Please design the outer of two toothed discs that together drive a robot's track. We need 2,000 a year.

The track is a chain with 3.4 mm hinge barrels at 8.5 mm pitch. The teeth pass through windows 4.2 mm wide. The shaft turns at 100 rpm on a ramp, is rated for 0.2 N m and gives 0.57 N m at stall. We want at least 0.2 m/s on that ramp and 8 N of pull at the rated torque.

Measured from the shaft's axis, the hub has a 12 mm shoulder and a spigot 8.5 mm across and 1.7 mm long, with two flats 6.5 mm apart. An M4 screw with a 9 mm washer goes into its end. Three M3 posts on a 12 mm radius, 120 degrees apart, carry the inner disc. The teeth of both discs must line up, whichever face of a disc is outward. It runs indoors, in floor dust.

Seventeen teeth give 144.5 mm a turn, or 0.24 m/s at 100 rpm. The pitch radius is 23.1 mm, so 0.2 N m pulls 8.6 N. Both aims are met.

Laser-cut 5052 sheet gives the tooth form directly. At 2 mm it has 1.1 mm free on each side in the track's windows. If one tooth takes the whole 25 N of a stall at its tip, 3.8 mm above the root, the stress is about 14 MPa over a 4.6 mm wide tooth. The tooth gaps have 0.25 mm of play round the barrels.

The centre hole copies the spigot and its flats with 0.2 mm of play. The sheet is thicker than the spigot is long, so the screw's washer clamps the disc.

Three windows leave a triangular middle for the posts. Seventeen doesn't divide by three, so only one spoke points at a tooth. A 2 mm hole marks it, and a pin through both discs' holes lines up the teeth with either face outward.

The model, in build123d:

```python
"""Outer sprocket disc."""

import math
from build123d import *

M3_CLEAR = 3.4
SHEET = 2
LINK_PITCH = 8.4
BARREL_R = 1.7
PIN_D = 1.5
PIN_FREE = 1.7
TRACK_PITCH = LINK_PITCH + (PIN_FREE - PIN_D) / 2  # pulled, with each pin against the wall of its free bore
TEETH, TOOTH_TIP, TOOTH_PLAY, TOOTH_LAND = 17, 2, 0.25, 2
PITCH_R = TRACK_PITCH / 2 / math.sin(math.pi / TEETH)
SPROCKET_POST_R = 12
SPROCKET_RIM_R = 17
SPROCKET_SPOKE = 9.5
INDEX_HOLE, INDEX_R, INDEX_ANGLE = 2, 19, 360 / TEETH  # it marks the one spoke that points at a tooth, about which teeth and posts are symmetric
HUB_D = 12
HUB_FLATS = 6.5
HUB_SPIGOT_D = 8.5
HUB_PLAY = 0.2


def polar(r, angle, about=(0, 0)):
    return about[0] + r * math.cos(math.radians(angle)), about[1] + r * math.sin(math.radians(angle))


def sprocket_sketch():
    seat, tip, half = BARREL_R + TOOTH_PLAY, PITCH_R + TOOTH_TIP, 180 / TEETH
    land = math.degrees(TOOTH_LAND / 2 / tip)
    with BuildSketch() as disc:
        with BuildLine():
            for k in range(TEETH):
                gap = 180 + 2 * half * k
                a, root, b = (polar(seat, gap + turn, polar(PITCH_R + TOOTH_PLAY / 2, gap)) for turn in (-105, 180, 105))
                Line(polar(tip, gap - half + land), a)
                ThreePointArc(a, root, b)
                Polyline(b, polar(tip, gap + half - land), polar(tip, gap + half + land))
        make_face()
        with BuildSketch(mode=Mode.PRIVATE) as windows:
            Circle(SPROCKET_RIM_R)
            RegularPolygon(SPROCKET_SPOKE, 3, major_radius=False, rotation=INDEX_ANGLE, mode=Mode.SUBTRACT)
            fillet(windows.vertices().filter_by(lambda v: abs(v.Y) > 0.01), 1.2)
        add(windows.sketch, mode=Mode.SUBTRACT)
        with PolarLocations(SPROCKET_POST_R, 3, INDEX_ANGLE):
            Circle(M3_CLEAR / 2, mode=Mode.SUBTRACT)
        with Locations(polar(INDEX_R, INDEX_ANGLE)):
            Circle(INDEX_HOLE / 2, mode=Mode.SUBTRACT)
    return disc.sketch


with BuildPart() as disc:
    with BuildSketch():
        add(sprocket_sketch())
        with BuildSketch(mode=Mode.PRIVATE) as seat:  # keyed on the hub's two flats
            Circle((HUB_SPIGOT_D + HUB_PLAY) / 2)
            Rectangle(HUB_FLATS + HUB_PLAY, HUB_D, mode=Mode.INTERSECT)
        add(seat.sketch, mode=Mode.SUBTRACT)
    extrude(amount=SHEET, dir=(0, 0, 1))

result = disc.part
```
